We need to shut the underside of a lifter's electrics casing, behind the crossmember of the base. Cooling air must still get in, but a 12 mm finger must not.

Measure from the middle of the crossmember's top front edge, x rearward. The crossmember is 100 mm deep, and its top edges are rounded to 6 mm. A tie plate stands on it at x = 92 to 97, reaching 70 mm either side. Two battery trays, 40 mm high, are welded on in front of it, from 55 to 145 mm either side of the middle; their rear walls end at x = 90. The plastic rear cover ends 6 mm above the crossmember's top. The cover's inner face is about 204 mm either side of the middle at x = 107, and bows back to about x = 161 in the middle. A groove there, some 35 mm wide, steps it in to x = 149.

A steel lug, 20 mm wide, is to be welded on the middle line with its foot from x = 104 to 149. It holds the cover's lower screw, so it takes the odd kick. 400 a year, dry indoor use.

A flat plate is enough: 2 mm S235, laser cut, welded to the crossmember and powder coated with the base. The laser cuts the curved rear edge at no extra tooling.

That edge follows the cover about 4 mm inside it, from x = 107 at the corners to x = 158 in the middle, where it passes under the groove. The plate's top is 4 mm below the cover's rim. Air enters through this narrow gap all round, and a finger doesn't.

In front the plate starts at x = 91, so it laps 9 mm over the crossmember, 3 mm of that on the flat, and clears the battery trays by 1 mm. That is too little for a bead, so the front edge is welded only beside the trays, 55 mm at each end. From there to the cut-out the plate is welded from below, along the crossmember's rounded rear edge. A cut-out 150 mm wide, back to x = 100, clears the tie plate by 5 mm at each side. Between the cut-out and the rear edge, 58 mm of plate remains on the middle line, which takes the lug's whole foot.

The part in OpenSCAD (millimetres):

```openscad
// Floor plate.

$fn = 96;

CROSS = [100, 50, 3];
TIE_W = 140;
FLOOR_T = 2;
FLOOR_Y = 200;
FLOOR_X = [91, 107, 158];  // front edge, corners, crown

front = FLOOR_X[0];
corner = FLOOR_X[1];
crown = FLOOR_X[2];

// crowned edge: an arc through both corners and the crown
rise = crown - corner;
crown_r = (FLOOR_Y * FLOOR_Y + rise * rise) / (2 * rise);
crown_a = asin(FLOOR_Y / crown_r);

module outline() {
    polygon(concat(
        [[front, FLOOR_Y], [front, -FLOOR_Y], [corner, -FLOOR_Y]],
        [for (i = [1 : $fn - 1])
            let (a = crown_a * (2 * i / $fn - 1))
            [crown - crown_r + crown_r * cos(a), crown_r * sin(a)]],
        [[corner, FLOOR_Y]]
    ));
}

module plate() {
    linear_extrude(FLOOR_T)
        difference() {
            outline();
            square([2 * CROSS[0], TIE_W + 10], center = true);
        }
}

plate();
```
